In a robot's wrist, an end screw clamps a strain wave generator along its shaft against a ball bearing. Something must carry that clamp force from one to the other.

Requirements, measured from the bearing's face:
- The generator's hub, 16 mm across, must sit at 7.5 mm. Its bore of 8 mm has a chamfer of 0.5.
- The shaft is 7.98 mm in diameter.
- The bearing's inner ring is 11.5 outside and 8 inside, with edges broken by 0.3. Its outer ring begins at 11.9 and stands still, so it must not be touched.
- A fixed wall with a 16 mm hole surrounds the first 4 mm.
- The M4 end screw pulls with up to 7 kN.
- The shaft turns at up to 3,750 rpm, in grease.
- 400 a year.

A plain sleeve does this job, and its neighbours leave little choice. Its length is 7.5 mm, with square ends, since it sets where the generator runs.

The outside is 11.5, the same as the bearing's inner ring. That gives the largest seat that stays clear of the outer ring, and leaves 2.25 mm to the fixed wall. The bore of 8.1 slides over the 7.98 shaft without forcing the sleeve out of line.

Edges are broken by only 0.2, because a larger chamfer would eat into the seats. The smaller seat is at the generator's hub, whose chamfered bore opens to 9 mm. That leaves π/4 × (11.1² − 9²) = 33.2 mm², so 7 kN gives 211 MPa. C45 carries that without yielding.

Sleeves like this are turned and bored from bar in a collet, in one chucking, which keeps bore and face square. The parted end is a seat too, so it is faced to length and chamfered in a second chucking.

The part in CadQuery (millimetres):

```python
"""Generator spacer. The bearing's face is at z = 60, and the generator's hub at z = 67.5."""

import cadquery as cq

start, end = 60, 67.5
outside = 11.5
inside = 8.1
edge = 0.2

spacer = (
    cq.Workplane("XY", origin=(0, 0, start))
    .circle(outside / 2)
    .circle(inside / 2)
    .extrude(end - start)
    .edges("%CIRCLE")
    .chamfer(edge)
)

result = spacer
```
